A delivery robot's lidar stands on a thin deck, and the deck alone would let it tilt. I need a support between the frame and the deck's underside that also fixes where the lidar sits.

Origin: middle of the front crossbar, at its top face; y to the rear.
- **Crossbar:** 20 mm wide, running along x.
- **Rails:** two, 20 mm wide, at x = ±60, tops level with the crossbar, running rearward from it. M5 screws can come up through them at y = 35.
- **Deck:** its underside is 16 mm above the bars. It also needs support along the crossbar, out towards x = ±125.
- **Lidar:** 175 g, axis at y = 48. Its M3 screws come down through wide holes in the deck at (41.3, 63), (-41.3, 33) and (±14, -2).
- **Lead:** drops on the lidar's axis through a grommet, whose 21 mm lip stands 1.5 mm below the deck.

A hand may press on the deck with 150 N. Ten pieces a year.

The space is a flat box 16 mm high, so the mount is a shallow upturned tray in PETG. I print it upside down, on the face that carries the deck, which makes that face flat. The top is 2.5 mm thick and the walls 2 mm.

Location comes from shape. Two legs hang 6 mm down, one each side of the crossbar with 0.2 mm play. The rear leg also fits between the rails with 0.2 mm at each end. The screws then only hold it down: two M5 inserts in 17 mm bosses, which stand directly on the rails and pass the deck's load into them.

The lidar's screws end in four M3 inserts in 9 mm bosses. The deck's holes are wide, so these bosses alone place the lidar.

Wings 4 mm thick run along the crossbar to x = ±125 and carry the deck there. A 23 mm hole clears the grommet's lip.

CAD program (build123d, mm):

```python
"""Lidar mount, drawn where it sits in the robot: z counts from the ground, and the brief's origin is at (0, -135, 302)."""

from build123d import *

gap = 0.2
axle_y = 135
deck_t, deck_z, recess_z = 4, 322, 306
rib_t = 2
bar = 20
rail_x = 60
frame_z = recess_z - deck_t
grommet_d = 18
lidar_y = -87
lidar_ear_r = 44
lidar_ear_angle = 20
mount_y1, mount_foot_y, mount_fork = -64, -100, 6
X, Y, Z = Vector(1, 0, 0), Vector(0, 1, 0), Vector(0, 0, 1)
DOWN = (Align.CENTER, Align.CENTER, Align.MAX)
SIDES = (1, -1)


def at(x, y, z, way=Z):
    """A place whose z axis points along way; its x axis lies level."""
    return Plane((x, y, z), x_dir=Y if abs(way.X) > 0.5 else X, z_dir=way).location


def raised(places, by):
    return [place * Pos(0, 0, by) for place in places]


LIDAR = at(0, lidar_y, deck_z)
LIDAR_EARS = PolarLocations(lidar_ear_r, 2, lidar_ear_angle).local_locations
LIDAR_HOLES = [Pos(p.position) for p in LIDAR_EARS] + [Pos(s * 14, -50) for s in SIDES]
MOUNT_FEET = [at(s * rail_x, mount_foot_y, frame_z, -Z) for s in SIDES]
DECK_GROMMET = at(0, lidar_y, deck_z - deck_t)


def block(x0, x1, y0, y1, z0, z1, mode=Mode.ADD):
    with Locations(((x0 + x1) / 2, (y0 + y1) / 2, (z0 + z1) / 2)):
        Box(abs(x1 - x0), abs(y1 - y0), abs(z1 - z0), mode=mode)


def bosses(places, d, depth):
    """Round bosses that hang from their places."""
    with Locations(*places):
        Cylinder(d / 2, depth, align=DOWN)


def holes(places, d, depth):
    with Locations(*places):
        Cylinder(d / 2, depth, align=DOWN, mode=Mode.SUBTRACT)


def insert_holes(places, thread, length):
    """For the shop's stock of heat-set inserts, whose hole is 1 over the thread."""
    holes(places, thread + 1, length + 1.5)


top, front, half = deck_z - deck_t, -axle_y - bar / 2 - gap, rail_x + bar / 2
back, between = front + bar + 2 * gap, rail_x - bar / 2 - gap
screws = raised([LIDAR * hole for hole in LIDAR_HOLES], -deck_t)
with BuildPart() as mount:
    block(-half, half, front, mount_y1, frame_z, top)
    block(-half + rib_t, half - rib_t, front + rib_t, mount_y1 - rib_t, frame_z, top - 2.5, Mode.SUBTRACT)
    for side in SIDES:
        block(side * half, side * 125, front, front + 2 * rib_t, frame_z, top)
    # A fork straddles the front crossbar, and its rear leg lies between the rails
    for y in (front - rib_t, back):
        block(-between, between, y, y + rib_t, frame_z - mount_fork, top)
    chamfer(mount.edges().group_by(Axis.Z)[0], 0.5)
    bosses(screws, 9, 10)
    bosses(MOUNT_FEET, 17, top - frame_z)
    insert_holes(screws, 3, 6)
    insert_holes(MOUNT_FEET, 5, 6)
    holes([DECK_GROMMET], grommet_d + 5, 3)

result = mount.part
```
